The underside of a drone's outer wing is open where its spars, leads and servo go in. Close it with a glued piece that comes flush with the wing, and that fits the left and right wings alike.

Datum: x forward, y outboard from the centreline.

- The recess is 3 mm deep. Its front edge is x 66, from y 307 to 858. Its rear edge is x -124 as far as y 385, then x -74 as far as y 560, and from there it runs straight to x -46 at y 858.
- A boom's metal plate bolts against the wing and covers x -75 to 34 between two ribs, 3 mm thick, at y 393 and 466. The ribs stand directly on the plate, and leads pass up through openings in it.
- The aileron servo must go in and out after gluing. With its ears, arm and plugged-in lead it needs 41 x 46 mm, centred near x -31, y 544 and turned 5.7 degrees with the hinge line.
- 600 a year.

Ribs and spars carry the wing's loads, so the lid only has to close the surface. I cut it from 3 mm foam sheet, which fills the recess and glues to the foam round it. Every edge is straight through, so it can be die-cut and turned over for the other wing.

Between the ribs the lid is left out, from y 391.2 to 467.8 and back from x 34. The ribs then reach the boom's plate directly, with no soft foam in the load path, the leads have a free way up, and the plate covers the rest of the gap. The cut runs out through the rear edge, and a strip 32 mm wide along the front keeps the lid in one piece.

The servo's window is 42 x 48 mm with 2 mm corners, turned with the hinge line, so a failed servo can be changed without lifting the lid.

The part in CadQuery (millimetres):

```python
"""Outer lid."""

import math
import cadquery as cq

GLUE = 0.1
PLY = 3
JOINT_Y = 305
RIB_T = 2
PANEL_Y = JOINT_Y + RIB_T + GLUE
AILERON_ROOT, AILERON_TIP = (-108, 447), (-67, 857)  # the hinge line
SWEEP = math.degrees(math.atan2(AILERON_TIP[0] - AILERON_ROOT[0], AILERON_TIP[1] - AILERON_ROOT[1]))
LID_T = 3
LID_FRONT, LID_REAR, INNER_LID_REAR = 66, -74, -124
OUTER_LID = [(LID_FRONT, PANEL_Y), (LID_FRONT, 858), (-46, 858), (LID_REAR, 560), (LID_REAR, 385), (INNER_LID_REAR, 385), (INNER_LID_REAR, PANEL_Y)]
SLIP = 0.3  # a side, where a part slides through plywood or foam
BOLT_X = (26, -94)
BOOM_RIB_Y = (393, 466)
RIB_LAND = 14
AILERON_HORN_Y = 571
SERVO = (28.5, 13, 26)
SERVO_AXIS = 6.5
SERVO_WINDOW = (42, 48)
AILERON_SERVO_X = 75


def aileron_hinge(y):
    return (AILERON_ROOT[0] + (y - AILERON_ROOT[1]) * math.tan(math.radians(SWEEP)), y, 0)


def rectangle(x, y):
    return [(x[0], y[0]), (x[1], y[0]), (x[1], y[1]), (x[0], y[1])]


# the saddle plate shuts this
saddle_opening = (
    cq.Workplane("XY")
    .polyline(rectangle((LID_REAR - 1, BOLT_X[0] + RIB_LAND / 2 + 1), (BOOM_RIB_Y[0] - PLY / 2 - SLIP, BOOM_RIB_Y[1] + PLY / 2 + SLIP)))
    .close()
    .extrude(LID_T)
)

# the servo goes in and out here
servo_window = (
    cq.Workplane("XY")
    .rect(*SERVO_WINDOW)
    .extrude(LID_T)
    .edges("|Z")
    .fillet(2)
    .translate((AILERON_SERVO_X + SERVO_AXIS - SERVO[0] / 2, 4 - SERVO_WINDOW[1] / 2, 0))
    .rotate((0, 0, 0), (0, 0, 1), -SWEEP)
    .translate(aileron_hinge(AILERON_HORN_Y))
)

lid = (
    cq.Workplane("XY")
    .polyline(OUTER_LID)
    .close()
    .extrude(LID_T)
    .cut(saddle_opening)
    .cut(servo_window)
)

result = lid
```
